Design the link between the last servo of a robot's finger and the force sensor at its tip. Datum: the servo's axis along x; the fingertip points to −z.

- Servo: 19 mm wide over its two horns, each with two M2 threads at y = ±6, z = 0. Its round end has a radius of 9.5 mm about the axis, and turns from −10° to 90° inside the link.
- Sensor core: flat seat at z = −12.2, with two M2 threads at x = ±4, y = −2. Its soft cap runs from z = −13 to −31, and anything that touches the cap falsifies the reading.
- Finger width: at most 24 mm.
- Force on the fingertip: 20 N in any direction; servo peak 0.7 N m.
- The sensor is fitted before the link goes on the servo.
- 40 a year.

Both horns should drive the tip, so the link is a fork that straddles the servo. I mill it from solid 6061: the two arms and the bridge then come from one piece, and the gap of 19.03 mm slides over the horns without bending the arms.

The arms are 2 mm thick, which makes the finger 23 mm wide. They are rounded to the servo's own 9.5 mm radius. Two countersunk M2 screws in each leave the sides smooth.

The bridge is 2 mm thick, from z = −10.2 to −12.2. That leaves 0.7 mm to the turning servo. A push of 20 N along the finger bends it with 20 × 19 / 4 = 95 N mm, about 9 MPa. A sideways push at the cap's end is worse: it acts 20 mm below the bridge, and each half of the bridge takes half of 20 × 20 = 400 N mm. That makes about 19 MPa, still far below the 240 MPa or so at which 6061-T6 yields.

The sensor's screws go in from the servo's side, with their heads sunk flush, since there is no room for them above the bridge. Only the core meets the bridge; the cap stays 0.8 mm away, so all the force goes through the sensor.

CAD program (build123d, mm):

```python
"""Finger tip. A fork on the last servo's horns; its bridge carries the sensor."""

import math
from build123d import *

FINGER_W = 23
FINGER_CHEEK_T = 2
SERVO_W = FINGER_W - 2 * FINGER_CHEEK_T
SERVO_PITCH = 12
SERVO_SIDE_Z = 14.5
SERVO_FACE_Z = 18
BRIDGE_Z0, BRIDGE_Z1, BRIDGE_HALF = -12.2, -10.2, 8  # of the fingertip's fork
CORE_SCREWS = [(-4, -2), (4, -2)]
CLEARANCE = {2: 2.4, 2.5: 2.9, 3: 3.4, 4: 4.5, 5: 5.5, 6: 6.6, 8: 9}
HEADS = {"ISO4762": {2: (3.8, 2), 2.5: (4.5, 2.5), 3: (5.5, 3), 4: (7, 4), 5: (8.5, 5), 6: (10, 6), 8: (13, 8)},
         "ISO7380": {2.5: (4.7, 1.4), 3: (5.7, 1.65), 4: (7.6, 2.2), 5: (9.5, 2.75), 6: (10.5, 3.3)},
         "ISO10642": {2: (4.48, 1.24), 2.5: (5.6, 1.55), 3: (6.72, 1.86)},
         "TAPPING": {2.2: (4.2, 1.8), 2.9: (5.5, 2.4)}}
FIT = 0.03
X = Vector(1, 0, 0)
Z = Vector(0, 0, 1)
STANDING = (Align.CENTER, Align.CENTER, Align.MIN)
CUT = Mode.SUBTRACT


def pair(middle, across):
    return [(middle[0] + u * across / 2, middle[1]) for u in (-1, 1)]


def frame(origin, z_dir, x_dir=None):
    return Location(Plane(origin=origin, z_dir=z_dir, x_dir=x_dir))


def rods(places, way, d, length, mode=Mode.ADD, at=Location()):
    with Locations(*[at * frame(p, way) for p in places]):
        Cylinder(d / 2, length, align=STANDING, mode=mode)


def holes(places, way, d, depth, at=Location()):
    rods(places, way, d, depth, CUT, at)


def countersunk(places, way, d, depth, at=Location()):
    head = HEADS["ISO10642"][d][0]
    with Locations(*[at * frame(p, way) for p in places]):
        Cone(head / 2, CLEARANCE[d] / 2, (head - CLEARANCE[d]) / 2, align=STANDING, mode=CUT)
    holes(places, way, CLEARANCE[d], depth, at)


def block(xs, ys, zs, mode=Mode.ADD, at=Location()):
    with Locations(at * Pos(min(xs), min(ys), min(zs))):
        Box(*(abs(b - a) for a, b in (xs, ys, zs)), align=(Align.MIN,) * 3, mode=mode)


def wrapped(*circles):
    """A sketch drawn taut round circles (u, v, radius) and corners (u, v), taken anticlockwise."""
    circles = [(Vector(c[0], c[1]), c[2] if len(c) == 3 else 0) for c in circles]
    normals = []
    for (a, ra), (b, rb) in zip(circles, circles[1:] + circles[:1]):
        normals.append((b - a).normalized().rotate(Axis.Z, -math.degrees(math.acos((ra - rb) / (b - a).length))))
    edges = []
    for k, (a, ra) in enumerate(circles):
        (b, rb), before, after = circles[(k + 1) % len(circles)], normals[k - 1], normals[k]
        if ra:
            edges.append(Edge.make_tangent_arc(a + before * ra, Z.cross(before), a + after * ra))
        edges.append(Edge.make_line(a + after * ra, b + after * rb))
    return Face(Wire(edges))


def prism(sketch, axis, span, mode=Mode.ADD, at=Location()):
    """Extrudes a sketch over a span along X (drawn in y, z), Y (in x, z) or Z (in x, y)."""
    low, high = sorted(span)
    plane = {"X": Plane.YZ.offset(low), "Y": Plane.XZ.offset(-high), "Z": Plane.XY.offset(low)}[axis]
    place = at * plane.location
    extrude(place * sketch, high - low, dir=Plane(place).z_dir, mode=mode)


HORN_SCREWS, SIDE_SCREWS, FACE_SCREWS = (pair((0, z), SERVO_PITCH) for z in (0, SERVO_SIDE_Z, SERVO_FACE_Z))
TIP_GAP = SERVO_W + FIT

with BuildPart() as tip:
    prism(wrapped((0, 0, SERVO_W / 2), (1 - BRIDGE_HALF, BRIDGE_Z0 + 1, 1), (BRIDGE_HALF - 1, BRIDGE_Z0 + 1, 1)), "X", (-FINGER_W / 2, FINGER_W / 2))
    block((-TIP_GAP / 2, TIP_GAP / 2), (-SERVO_W, SERVO_W), (BRIDGE_Z1, SERVO_W), CUT)
    for way in (1, -1):
        countersunk([(way * FINGER_W / 2, *p) for p in HORN_SCREWS], -X * way, 2, FINGER_CHEEK_T)
    countersunk([(*p, BRIDGE_Z1) for p in CORE_SCREWS], -Z, 2, BRIDGE_Z1 - BRIDGE_Z0)

result = tip.part
```
